Needed: a floor for the driver's feet that also carries two pedals, in the footwell of a small flying car. Datum: x forward from mid-wheelbase, y from the centreline.

- It rests on two longerons, 30 wide at y ±185, with screw pilots at x 620 and 810.
- Sloping braces stand on the longerons between x 526 and 558; the footwell's side walls have their inner faces at y ±169.
- Wheel posts stand against the longerons' outer faces, at y ±200.
- Each pedal, at x 580, y ±80, has two M5 threads in its foot, 41 ahead and 41 behind, and room for a lead from below at its middle.
- The footwell's front and heel sheets are held down by M5 screws from above, at x 494 and 789, y ±140.
- The floor must reach back to x 470 and bear an 80 kg person anywhere.

An 80 kg person on the rear edge decides the thickness. The plate can't lie on the longerons beside the braces, so it overhangs from x 600 back to 470. There 785 N x 130 mm = 102 Nm bends a section 336 x 4 mm, or 114 MPa. That is an average, and the stress is higher beside the longerons. 6061-T6 yields at about 276 MPa, which leaves room for this. The load also pries on the two screws at x 620, only 20 mm from where the plate tips, with up to 2.5 kN each, so a load test must confirm both.

Behind x 600 the plate is 336 wide and passes inside walls and braces. Ahead of it, it widens to 392 and sits on both longerons, 4 mm short of the wheel posts.

The blank is laser-cut. Four 4.8 holes screw it down, 5.5 holes take the pedals' screws from below, and a 12 mm hole under each pedal can pass a lead. The four sheet screws go into M5 threads cut in the plate: 4 mm holds five turns, so no nuts are needed underneath.

CAD program (OpenSCAD, mm):

```openscad
// Foot plate. Carries the pedals, and the feet, on the longerons.

$fn = 96;

WHEELBASE = 1640;
AXLE_X = WHEELBASE / 2;
TUBE = 30;
LOW_Z = 195;
SILL_Z = 370;
INNER_Y = 185;
FLOOR_X = [-345, 346, 411];
FLOOR_T = 2.5;
PAN_SCREWS_X = [-1090, -680, -380, 30, 400, 620, 810, 930];
FOOT_PLATE_X = [470, 600, 830];
FOOT_PLATE_T = 4;
PEDALS = [[580, -80], [580, 80]];
LINER_T = 1;
LINER_FLANGE = 26;
LINER_SCREW_Y = 80;
HEEL_ANGLE = 53;
END = TUBE / 2;
PEDAL_CASE = [110, 70, 24];

FOOT_PLATE_SCREWS = [
    for (x = PAN_SCREWS_X, s = [-1, 1])
        if (FOOT_PLATE_X[1] < x && x < FOOT_PLATE_X[2]) [x, s * INNER_Y]
];
DECK_Z = LOW_Z + END;
FLOOR_Z = SILL_Z + END + FLOOR_T;

// inside of its walls, its floor, its two ends
FOOTWELL_Y = INNER_Y - END - LINER_T;
FOOTWELL_Z = DECK_Z + FOOT_PLATE_T;
TOE_X = AXLE_X - END;
HEEL_TOP_X = FLOOR_X[1] + 1.5;

HEEL_L = (FLOOR_Z - FOOTWELL_Z) / sin(HEEL_ANGLE);
HEEL_X = HEEL_TOP_X + HEEL_L * cos(HEEL_ANGLE);
FLANGE_SCREW = LINER_FLANGE - 10;  // from a fold to the screws in its flange
FOOTWELL_FLOOR_SCREWS = [
    for (x = [HEEL_X + FLANGE_SCREW, TOE_X - FLANGE_SCREW], s = [-1, 1])
        [x, s * (LINER_SCREW_Y + 60)]
];

rear = FOOT_PLATE_X[0];
step = FOOT_PLATE_X[1];
front = FOOT_PLATE_X[2];
half = INNER_Y + END - 4;
rear_half = FOOTWELL_Y - 1;
rear_r = 4;
front_r = 8;

// A rounded rectangle from x0 to x1, symmetric about the x axis.
module panel(x0, x1, half_width, r) {
    offset(r = r) offset(delta = -r)
        translate([x0, -half_width]) square([x1 - x0, 2 * half_width]);
}

module outline() {
    // round the inner corners at the step
    offset(r = -rear_r) offset(delta = rear_r) {
        panel(rear, step + 20, rear_half, rear_r);
        panel(step, front, half, front_r);
    }
}

module holes(points, diameter) {
    for (p = points) translate(p) circle(d = diameter);
}

module foot_holes(size) {
    for (s = [-1, 1]) translate([s * (size[0] / 2 - 14), 0]) circle(d = 5.5);
}

linear_extrude(height = FOOT_PLATE_T)
    difference() {
        outline();
        holes(FOOT_PLATE_SCREWS, 4.8);
        for (p = PEDALS) translate(p) foot_holes(PEDAL_CASE);
        holes(PEDALS, 12);
        holes(FOOTWELL_FLOOR_SCREWS, 5);
    }
```
